One half of the housing for a toy robot's wheel drive. Each robot has two drives, one of them turned over, so this half lies below in one and above in the other: 40,000 a year.

Datum: robot's centre x = 0, wheel axis y = 0, plane of all shafts z = 0.

- Bushes: 5 mm, flange 6.5 x 0.8, at x = 23.3 to 26.9 and 41.3 to 44.9, flanges facing each other.
- Gear pins: 2 mm, at y = -11.5, -22.75 (20 long) and -33.25 (12 long), ending at x = 43.2.
- Gears: up to 18.7 mm across, between x = 26.9 and 41.3.
- Motor: y = -43.25, x = 6.5 to 31.5, 15 wide, 20 high, round bosses of 6 and 10 mm.
- Encoder: board 11 x 20 x 1.6 mm, upright at x = 37, y = -54 to -52.4; on it a light barrier, x = 33.4 to 38.9, which reaches 4.8 mm toward the motor's shaft; on that shaft a disc, 12.6 mm across, at x = 36.1.
- Seats on the robot: (22.2, 7.6), (46, -28), (13, -55.8), 2 mm off the shafts' plane; floor 12 mm off it.
- Screws, into the seats and between the halves: 2.6 mm tapping.
- Wheel: 45 mm across, x = 45 to 53.
- Wheel load: 36 N at x = 49. Carpet fluff must stay out.

Small gears need true centre distances, so all the shafts should sit in one moulding. I split the housing through the shafts' plane. Every seat is then a half round that is open to the parting: the tool forms it without a slide, and motor, pins and axle are laid in from above. Seats have 0.03 mm of play and a lead-in on their edges.

The wheel hangs outside, so the outer bush takes 36 x 23.9 / 18 = 48 N, under 4 MPa on its seat. A 2 mm flange along the outer wall leads this to the ear on that side and past the pins' seats. Three ears, also 2 mm thick, meet the robot's seats in one drive and the screws' heads in the other.

The gear room is 10.2 mm deep and its floor about 1.4 mm thick, which leaves 0.4 mm to the robot's floor. Two lugs take the closing screws, and two 1.9 mm holes take the other half's dowels.

ABS shrinks little and evenly, which keeps the centres.

The part in build123d (millimetres):

```python
"""Gear case. One half of the clamshell, on side `way` of the shafts' plane z = 0. The lower one, -1, takes the closing screws."""

import math
from itertools import accumulate
from build123d import *

RIB_DRAFT = 0.6
BIG_PILOT = 2.05
BIG_CLEAR = 2.9
BIG_BOSS = 5.6
TRACK = 98.0
MODULE = 0.5
PINION = 10
TEETH = (30, 32, 35, 36)  # the wheels, from the motor on
SHAFT_Y = [0.0, *accumulate(-MODULE * (z + PINION) / 2 for z in TEETH[::-1])][::-1]  # motor, three pins, axle
CHAMBER, END_PLAY = (26.7, 41.5), 0.2  # the gear chamber's walls in x
FIRST_PAD = 34.2  # the first gear's inner thrust face
OUTPUT_X = (27.1, 30.7)
PIN_D, PIN_END, PIN_LENGTHS = 2.0, 43.2, (12, 20, 20)
MOTOR_FACE = 31.5
MOTOR_L = 25.0
MOTOR_FLATS = 15.0
MOTOR_BOSSES = ((6.0, 1.6), (10.0, 2.0))  # front and rear: diameter, length
CASE_WALL, CASE_ROOM, LUG, SEAT_PLAY, PIN_PLAY = 1.5, 10.2, 2.0, 0.03, 0.25
CASE_DOWELS, DOWEL_D = [(23.0, -6.6), (22.0, -54.6)], 1.8
CASE_SCREWS = [(22.2, -17.1), (46.0, -40.0)]
CASE_EARS = [(22.2, 7.6), (46.0, -28.0), (13.0, -55.8)]  # two take the wheel's load, the third its tilt
BUSH_D = 5.0
BUSH_L = 3.6
BUSH_FLANGE = (6.5, 0.8)
WEB_T = 2.0
STAR_T = 3.0
HUB_X, STAR_X = CHAMBER[1] + BUSH_L, TRACK / 2 + WEB_T / 2 + 0.1  # on the axle, outside the housing: where the wheel's hub starts, and beyond it a part of the wheel's slip clutch
LEAD_IN = 0.3
AXLE_X = [CHAMBER[0] + END_PLAY - BUSH_L, *OUTPUT_X, CHAMBER[1] - 2 * END_PLAY, STAR_X, STAR_X + STAR_T + 0.6]  # its steps
ENCODER_Y = SHAFT_Y[0] - 9.1
ENCODER_X = 37.0
ENCODER_BOARD = (11.0, 20.0)
BOARD_T = 1.6


class Post(BasePartObject):
    """A drafted round boss or core pin, d across at its tip."""

    def __init__(self, d, root, tip, draft=RIB_DRAFT, mode=Mode.ADD):
        high = abs(tip - root)
        base = Plane((0, 0, root), z_dir=(0, 0, tip - root))
        super().__init__(Solid.make_cone(d / 2 + high * math.tan(math.radians(draft)), d / 2, high, base), mode=mode)


class Rib(BasePartObject):
    """A drafted block or pocket, spanning xs and ys at its tip."""

    def __init__(self, xs, ys, root, tip, draft=RIB_DRAFT, mode=Mode.ADD):
        grow = 2 * abs(tip - root) * math.tan(math.radians(draft))
        base = Plane((sum(xs) / 2, sum(ys) / 2, root), x_dir=(1, 0, 0), z_dir=(0, 0, tip - root))
        face = Face.make_rect(abs(xs[1] - xs[0]) + grow, abs(ys[1] - ys[0]) + grow, base)
        super().__init__(Solid.extrude_taper(face, Vector(0, 0, tip - root), draft), mode=mode)


class Slab(BasePartObject):
    """A plain block between the given bounds."""

    def __init__(self, xs, ys, zs, mode=Mode.ADD):
        spans = (xs, ys, zs)
        super().__init__(Solid.make_box(*(abs(b - a) for a, b in spans), Plane(tuple(min(s) for s in spans))), mode=mode)


class Rod(BasePartObject):
    """A plain cylinder along z, or along x."""

    def __init__(self, d, start, end, along=(0, 0, 1), mode=Mode.ADD):
        super().__init__(Solid.make_cylinder(d / 2, abs(end - start), Plane(Vector(along) * min(start, end), z_dir=along)), mode=mode)


X = (1, 0, 0)
CUT = Mode.SUBTRACT


def about(middle, size):
    return (middle - size / 2, middle + size / 2)


def outline(points, radius=0.0, plane=Plane.XY):
    """A polygon with rounded corners, counter-clockwise."""
    turn = sum(a[0] * b[1] - a[1] * b[0] for a, b in zip(points, [*points[1:], points[0]]))
    with BuildSketch(plane) as shape:
        Polygon(*(points if turn > 0 else points[::-1]), align=None)
        if radius:
            fillet(shape.vertices(), radius)
    return shape.sketch


def case_rooms():
    """The gear case's pockets in plan: motor, encoder, first gear, the other gears, the encoder board's slot."""
    motor, flats = SHAFT_Y[0], MOTOR_FLATS / 2 + 0.15
    return [((MOTOR_FACE - MOTOR_L - 0.1, MOTOR_FACE + 0.1), (motor - flats, motor + flats)),
            ((MOTOR_FACE + 1.6, CHAMBER[1]), (ENCODER_Y, motor + flats + 0.35)),
            ((FIRST_PAD, CHAMBER[1]), (motor, SHAFT_Y[2])),
            (CHAMBER, (SHAFT_Y[1] + 2.8, 10.1)),
            (about(ENCODER_X, ENCODER_BOARD[0] + 0.3), (ENCODER_Y - BOARD_T - 0.2, ENCODER_Y + 0.1))]


def half_seat(d, start, end):
    """A seat along x in the gear case's parting, with a lead-in on both edges."""
    r = (d + SEAT_PLAY) / 2
    with BuildPart() as seat:
        Rod(2 * r, start, end, X)
        half = [(r + LEAD_IN - 0.5, -0.5), (r + LEAD_IN, 0), (r + LEAD_IN - 0.5, 0.5)]
        extrude(outline([*half, *((-y, z) for y, z in half[::-1])], plane=Plane.YZ.offset(start)), amount=end - start, dir=X)
    return seat.part


way = -1

motor, (front, rear) = SHAFT_Y[0], MOTOR_BOSSES
back = MOTOR_FACE - MOTOR_L
pins = list(zip(SHAFT_Y[1:4], PIN_LENGTHS))
with BuildPart(mode=Mode.PRIVATE) as bosses:
    for y, long in pins:
        with Locations((0, y)):
            Rod(PIN_D + 2.4, PIN_END - long - 1.2, PIN_END + 1.2, X)
    Rod(BUSH_D + 3, AXLE_X[0], CHAMBER[1] - END_PLAY + BUSH_L - 0.2, X)
    split(bisect_by=Plane.XY, keep=Keep.TOP if way > 0 else Keep.BOTTOM)
with BuildPart() as case:
    with BuildSketch(mode=Mode.PRIVATE) as rooms:
        for xs, ys in case_rooms():
            add(outline([(xs[0], ys[0]), (xs[1], ys[0]), (xs[1], ys[1]), (xs[0], ys[1])]))
    outer = [(back - 1.6, motor - 9.15), (ENCODER_X - 7.1, motor - 9.15), (ENCODER_X - 7.1, ENCODER_Y - 3.3), (ENCODER_X + 7.1, ENCODER_Y - 3.3),
             (ENCODER_X + 7.1, ENCODER_Y + 1.6), (CHAMBER[1] + CASE_WALL, ENCODER_Y + 1.6), (CHAMBER[1] + CASE_WALL, 11.6), (CHAMBER[0] - CASE_WALL, 11.6), (CHAMBER[0] - CASE_WALL, SHAFT_Y[1] + 1.3),
             (MOTOR_FACE - 0.5, SHAFT_Y[1] + 1.3), (MOTOR_FACE - 0.5, motor + 9.15), (back - 1.6, motor + 9.15)]
    extrude(outline(outer), amount=way * (CASE_ROOM + CASE_WALL - 0.1), taper=RIB_DRAFT)
    add(bosses.part)
    # a flange leads the wheel's load past the pins' seats to the ear, and a web ties the gear chamber to the motor's housing
    Rib((CHAMBER[1] + 1, PIN_END + 0.9), (CASE_SCREWS[1][1], 0), 0, way * LUG)
    Rib((CHAMBER[0] - CASE_WALL + 0.2, CHAMBER[0] + 0.5), (motor + 8.6, SHAFT_Y[1] + 1.9), 0, way * CASE_ROOM)
    # lugs for the closing screws, and ears that go on the chassis
    for spot in CASE_SCREWS + CASE_EARS:
        x, y = spot
        root = (x, motor - 8.6) if y < motor else (CHAMBER[0] - 1 if x < CHAMBER[0] else CHAMBER[1] + 1, y)
        pilot = way < 0 and spot in CASE_SCREWS
        with BuildSketch():
            SlotCenterPoint(tuple((a + b) / 2 for a, b in zip(spot, root)), root, BIG_BOSS)
        extrude(amount=way * (7.5 if pilot else LUG), taper=RIB_DRAFT)
        with Locations(spot):
            Post(BIG_PILOT - 0.1 if pilot else BIG_CLEAR, 0, way * (7.5 if pilot else LUG), mode=CUT)
    # two dowels of the cover place it on the case
    for x, y in CASE_DOWELS:
        Rib((x - 2.2, x + 2.6), (y - 2.9, y + 2.9), 0, way * LUG)
        with Locations((x, y)):
            if way > 0:
                Rod(DOWEL_D, 0, LEAD_IN - LUG + 0.2)
                Post(DOWEL_D - 2 * LEAD_IN, LEAD_IN - LUG + 0.2, 0.2 - LUG, 45)
            else:
                Rod(DOWEL_D + 0.1, 0, -LUG, mode=CUT)
    extrude(rooms.sketch, amount=way * CASE_ROOM, taper=RIB_DRAFT, mode=CUT)
    # half seats for the pins, the bushes and the motor; notches for the leads
    for y, long in pins:
        with Locations((0, y)):
            add(half_seat(PIN_D, PIN_END - long - PIN_PLAY, PIN_END + PIN_PLAY), mode=CUT)
    add(half_seat(BUSH_D, AXLE_X[0] - 0.5, HUB_X), mode=CUT)
    Rod(BUSH_FLANGE[0] + 0.3, CHAMBER[0] + END_PLAY - BUSH_FLANGE[1], CHAMBER[1] - END_PLAY + BUSH_FLANGE[1], X, mode=CUT)
    with Locations((0, motor)):
        add([half_seat(front[0], MOTOR_FACE - 1, MOTOR_FACE + 3), half_seat(rear[0], back - 3, back + 1)], mode=CUT)
        Slab((back - 3, back + 1), (-7.2, 7.2), (-1, 1), mode=CUT)
    Rib(about(ENCODER_X, 7.4), (ENCODER_Y - 5, ENCODER_Y - 1), 0, way * 7.5, mode=CUT)

result = case.part
```
